- Needed: 120 a year, to hold a gearmotor and the bearings of its magnet rotor in line inside a sealed housing.
- Datum: the housing's front face, aft positive.
- Housing: bore 46 mm to 60 mm deep, then 30 mm. Four M2.5 threads on a 52.4 mm circle in its front face. A fixed can begins at 76.5 mm.
- Gearmotor: 42 mm diameter, its face at 54 mm. A 24 mm pilot stands out 2 mm; four M3 threads lie on a 35 mm circle. Plugs on its side end 7 mm ahead of the datum.
- Rotor bearings: two of 24 mm outside, at 60 to 65 and 69 to 74 mm. The outer rings need a stop at 74. The rotor behind them is 17.5 mm across.
- The rotor goes in from the front, before the gearmotor.
- Output torque 2.1 N m at most. The motor's heat must pass outward to the housing.
- Dry air.

Gearmotor and rotor share one shaft line, so their seats belong in one piece, bored in one chucking. 6061-T6 turns easily and passes heat.

The motor sits in a 42.1 mm bore with a wall of 1.9 mm, and the outside is a close fit in the housing. Heat thus crosses two thin gaps and a thin wall. The 5 mm end wall takes the gearmotor's four screws, countersunk from behind so their heads clear the housing's step.

Behind it, a 27 mm nose holds both rotor bearings in a single 24 mm bore, which also centres the gearmotor's pilot. A lip at 74 mm stops the outer rings. Its 21.5 mm opening clears the rotor by 2 mm all round, and the nose ends 1 mm before the can.

The front flange is 58 mm across and 3.5 mm thick. It stays behind the motor's plugs.

The model, in CadQuery:

```python
"""Motor carrier, built about Z, which points aft. The housing's front face, the brief's datum, lies at z = 310."""

import math
import cadquery as cq

CLEARANCE = {2.5: 2.9, 3: 3.4}
SUNK_HEAD = {3: 6.72}  # ISO 10642
FIT = 0.03
OXIDE = 0.02
COATED_FIT = FIT + OXIDE
TAIL_SPIGOT = 310
MOTOR_D = 42
REDUCER_FACE = 364
REDUCER_SCREW_R = 17.5
REDUCER_CLOCKS = range(45, 360, 90)
CARRIER_R, CARRIER_FRONT, CARRIER_WALL, CARRIER_END = 23, 306.5, 369, 385.5
CARRIER_SCREW_R, CARRIER_CLOCKS = 26.2, range(0, 360, 90)
ROTOR_BEARING = (15, 24, 5)
ROTOR_BEARINGS = (370, 379)


def polar(r, clock):
    return r * math.cos(math.radians(clock)), r * math.sin(math.radians(clock))


CARRIER_OUT = [(29, CARRIER_FRONT), (29, TAIL_SPIGOT), (CARRIER_R - COATED_FIT, TAIL_SPIGOT), (CARRIER_R - COATED_FIT, CARRIER_WALL - 0.7), (CARRIER_R - 0.7, CARRIER_WALL),
               (13.5, CARRIER_WALL), (13.5, CARRIER_END - 0.5), (13, CARRIER_END)]
CARRIER_IN = [(MOTOR_D / 2 + 0.55, CARRIER_FRONT), (MOTOR_D / 2 + 0.05, CARRIER_FRONT + 0.5), (MOTOR_D / 2 + 0.05, REDUCER_FACE), (ROTOR_BEARING[1] / 2 + 0.5, REDUCER_FACE),
              (ROTOR_BEARING[1] / 2, REDUCER_FACE + 0.5), (ROTOR_BEARING[1] / 2, ROTOR_BEARINGS[1] + ROTOR_BEARING[2]), (10.75, ROTOR_BEARINGS[1] + ROTOR_BEARING[2]), (10.75, CARRIER_END)]

# The countersinks start this far above the wall, so their cones also clear the bearing boss.
SINK_ABOVE = 1

result = (
    cq.Workplane("XZ")
    .polyline(CARRIER_OUT + CARRIER_IN[::-1])
    .close()
    .revolve(360, (0, 0, 0), (0, 1, 0))
    # flange screws
    .copyWorkplane(cq.Workplane("XY", origin=(0, 0, TAIL_SPIGOT)))
    .pushPoints([polar(CARRIER_SCREW_R, a) for a in CARRIER_CLOCKS])
    .hole(CLEARANCE[2.5], TAIL_SPIGOT - CARRIER_FRONT)
    # reducer screws
    .copyWorkplane(cq.Workplane("XY", origin=(0, 0, CARRIER_WALL + SINK_ABOVE)))
    .pushPoints([polar(REDUCER_SCREW_R, a) for a in REDUCER_CLOCKS])
    .cskHole(CLEARANCE[3], SUNK_HEAD[3] + 2 * SINK_ABOVE, 90, CARRIER_WALL + SINK_ABOVE - REDUCER_FACE)
)
```
